- Five lamps inside a power bank's wall must be seen from outside, each as its own point, without letting splashes in.
- Datum: centre of the lamp row, with depth measured from the wall's outer surface.
- Seat in the wall: 17.2 x 4.4, corners of radius 1.6, 1.2 deep.
- Behind the seat: five holes of 2.0 diameter at 3.2 pitch, ending at the inner face, 3.5 deep. The lamps are just behind them.
- It must lie level with the wall within 0.1, or it would be scratched.
- Sunlight, rain, 0 to 40 °C, 1 m drop.
- 50,000 a year.

Five separate rods would mean five parts and five leaks. I join them to one window, moulded in clear polycarbonate, which withstands knocks.

The window is 16.2 x 4.2 x 1.2 mm and lies level with the wall's surface within 0.1 mm. It is 1 mm shorter than its seat, which leaves 0.5 mm at each end for what remains of the edge gate. Bonding it into the seat makes the seal.

Each lamp has its own pipe, 1.8 mm in diameter and 2.3 mm long, so it ends level with the wall's inner face. The 2 mm holes leave 0.1 mm round each pipe, and the wall between them keeps the points of light apart. Window and pipes have 1° of draft and lie on opposite sides of the parting. The cavity for the window is polished.

CAD program (CadQuery, mm):

```python
"""Light guide. A window with one pipe for each lamp.

The origin is the centre of the lamp row on the seat's floor, 1.2 below the wall's outer surface; z points out of the wall.
"""

import math
import cadquery as cq

DRAFT = 1
LAMP_AT = 71.5
LAMPS = 5
LAMP_PITCH = 3.2
SKIN_X, RECESS_X, WALL_X = -49.9, -48.7, -46.4
LENS = (16.2, 4.2)
PIPE_D = 1.8


def tan(angle):
    return math.tan(math.radians(angle))


def post(places, d, z0, z1, angle=DRAFT):
    """Round bosses or cores of diameter d at z0, narrowing toward z1."""
    part = (
        cq.Workplane("XZ")
        .polyline([(0, z0), (d / 2, z0), (d / 2 - abs(z1 - z0) * tan(angle), z1), (0, z1)])
        .close()
        .revolve(360, (0, 0, 0), (0, 1, 0))
        .val()
    )
    return cq.Workplane("XY").pushPoints(places).eachpoint(lambda loc: part.moved(loc))


def lamp_places():
    return [LAMP_AT + (i - (LAMPS - 1) / 2) * LAMP_PITCH for i in range(LAMPS)]


guide = (
    cq.Workplane("XY")
    .placeSketch(cq.Sketch().rect(*LENS).vertices().fillet(1.5))
    .extrude(RECESS_X - SKIN_X, taper=DRAFT)
    .union(post([(at - LAMP_AT, 0) for at in lamp_places()], PIPE_D, 0, RECESS_X - WALL_X))
)

result = guide
```
